- One sheet of the wound iron in a two-phase stepper motor with 200 steps a turn. The stack is 80 mm high and is also the motor's outside, inside an 86 mm square.
- Rotor: 52.84 mm across, 50 teeth 1.3 mm wide, 0.08 mm air gap after honing. Its sheets must come from the same press tool and strip.
- Eight coils, wound by a needle from the bore. Each lies 30 to 37.6 mm from the axis and up to 9.6 mm either side of its pole's centre line, over 0.25 mm of insulation.
- M4 tie screws pass at (25.2, 38.4) and its quarter turns from the axis.
- M6 mounting screws with 10 mm heads, at 34.8 mm in x and y, must be reached along the body.
- The sheets must hold together before bonding.
- 3.18 million a year.

Millions of sheets call for a progressive die, in 0.5 mm M400-50A. The rotor's blank is the middle of this sheet; the parting cut falls inside the 0.08 mm gap, so honing and grinding finish both sides.

Eight poles at 45° are 6.25 rotor pitches apart, which puts neighbours a quarter pitch out of step, as two phases need. Each pole has six teeth 1.3 mm wide, at 6.9°. Together they are 7.8 mm, so the neck is 8 mm. The ring behind carries half of that flux; it is 4.6 mm thick at its thinnest, under the shallow stacking grooves.

The slots have flat backs 37.8 mm from the axis, just outside the coils, and mouths of about 3.5 mm for the needle. The corners are cut back to 29 mm with a 7 mm radius, for the mounting screws' heads. Four half-sheared pegs, 2 mm across and 0.25 mm high, lock each sheet into the next. There are eight 4.5 mm holes, four of them for the screws.

The model, in CadQuery:

```python
"""Stator lamination."""

from math import cos, degrees, radians, sin, tan
import cadquery as cq

BODY, RELIEF, RELIEF_R, SHOULDER_R = 85.5, 29, 7, 4.5  # across the flats; the corner reliefs, from the axis
TIE_AT = (25.2, 38.4)  # the first of four, a quarter turn apart
TIE_HOLE_D = 4.5
EDGE = 0.3
SHEET = 0.5
MARK_AT, MARK_W, MARK_DEPTH = 15.5, 2.6, 0.4  # stacking grooves along each face
POLES, POLE_TEETH, POLE_TOOTH_PITCH = 8, 6, 6.9
BORE_D, NECK_W, SHOE_TIP, SHOE_BACK, SLOT_BACK, SLOT_R = 53, 8, 28.7, 30.1, 37.8, 0.8
TOOTH_W, TOOTH_H, GAP_ROOT_W = 1.3, 1.3, 0.9
PEG_D, PEG_H, STATOR_PEG_AT = 2, 0.25, 40.8  # half-sheared interlocks
SHOE_ANGLE = (POLE_TEETH - 1) / 2 * POLE_TOOTH_PITCH + degrees(TOOTH_W / BORE_D)


def polar(r, angle):
    return r * cos(radians(angle)), r * sin(radians(angle))


def turned(point, angle):
    x, y, *rest = point
    c, s = polar(1, angle)
    return (x * c - y * s, x * s + y * c, *rest)


def around(points, count):
    return [turned(p, 360 * k / count) for k in range(count) for p in points]


def rounded(corners):
    """A plate, as thick as the sheet, through corners (x, y) or (x, y, radius)."""
    plate = cq.Workplane("XY").polyline([c[:2] for c in corners]).close().extrude(SHEET)
    for radius in sorted({c[2] for c in corners if len(c) > 2}):
        spots = [cq.Vector(c[0], c[1], SHEET / 2) for c in corners if c[2:] == (radius,)]
        plate = (
            plate.edges("|Z")
            .filter(lambda e: any((e.Center() - s).Length < 1e-4 for s in spots))
            .fillet(radius)
        )
    return plate


def body_corners(width):
    """The sheet's outline: a square with four relieved corners."""
    half = width / 2
    side = [(half, -RELIEF, SHOULDER_R)]
    for y in (-MARK_AT, MARK_AT):
        side += [(half, y - MARK_W / 2), (half - MARK_DEPTH, y, MARK_W / 2), (half, y + MARK_W / 2)]
    return around(side + [(half, RELIEF, SHOULDER_R), (RELIEF, RELIEF, RELIEF_R)], 4)


TIE_HOLES = around([TIE_AT], 4)
SPARE_HOLES = around([TIE_AT[::-1]], 4)
STATOR_PEGS = around([polar(STATOR_PEG_AT, 45)], 4)


def slot_corners():
    """The winding slot between the poles at 0 and 45 degrees, run out into the bore."""
    half = [
        polar(BORE_D / 2 - 1, SHOE_ANGLE),
        (*polar(SHOE_TIP, SHOE_ANGLE), 0.4),
        (SHOE_BACK, NECK_W / 2, SLOT_R),
        (SLOT_BACK, NECK_W / 2, SLOT_R),
    ]
    other = [turned((x, -y, *r), 360 / POLES) for x, y, *r in reversed(half)]
    return half + [(SLOT_BACK, SLOT_BACK * tan(radians(180 / POLES)), SLOT_R)] + other


def gap_corners(radius, pitch, depth, root_w, run_out):
    """The gap between two teeth, on +x; a positive depth goes outward. It runs out past the tips."""
    mouth, past = radius * radians(pitch) - TOOTH_W, run_out / abs(depth)
    flare = (mouth - root_w) / 2 * past
    return [
        (radius - past * depth, -mouth / 2 - flare),
        (radius + depth, -root_w / 2),
        (radius + depth, root_w / 2),
        (radius - past * depth, mouth / 2 + flare),
    ]


def stator_gaps():
    gap = gap_corners(BORE_D / 2, POLE_TOOTH_PITCH, TOOTH_H, GAP_ROOT_W, EDGE)
    return [
        [turned(p, 360 * pole / POLES + (k - (POLE_TEETH - 2) / 2) * POLE_TOOTH_PITCH) for p in gap]
        for pole in range(POLES)
        for k in range(POLE_TEETH - 1)
    ]


def stator_sheet():
    sheet = rounded(body_corners(BODY)).cut(cq.Workplane("XY").circle(BORE_D / 2).extrude(SHEET))

    slot = rounded(slot_corners())
    for k in range(POLES):
        sheet = sheet.cut(slot.rotate((0, 0, 0), (0, 0, 1), 360 * k / POLES))

    gaps = cq.Workplane("XY")
    for gap in stator_gaps():
        gaps = gaps.polyline(gap).close()
    sheet = sheet.cut(gaps.extrude(SHEET))

    holes = cq.Workplane("XY").pushPoints(TIE_HOLES + SPARE_HOLES).circle(TIE_HOLE_D / 2).extrude(SHEET)
    return sheet.cut(holes)


pegs = cq.Workplane("XY").pushPoints(STATOR_PEGS).circle(PEG_D / 2).extrude(PEG_H)

result = stator_sheet().cut(pegs).union(pegs.translate((0, 0, SHEET)))
```
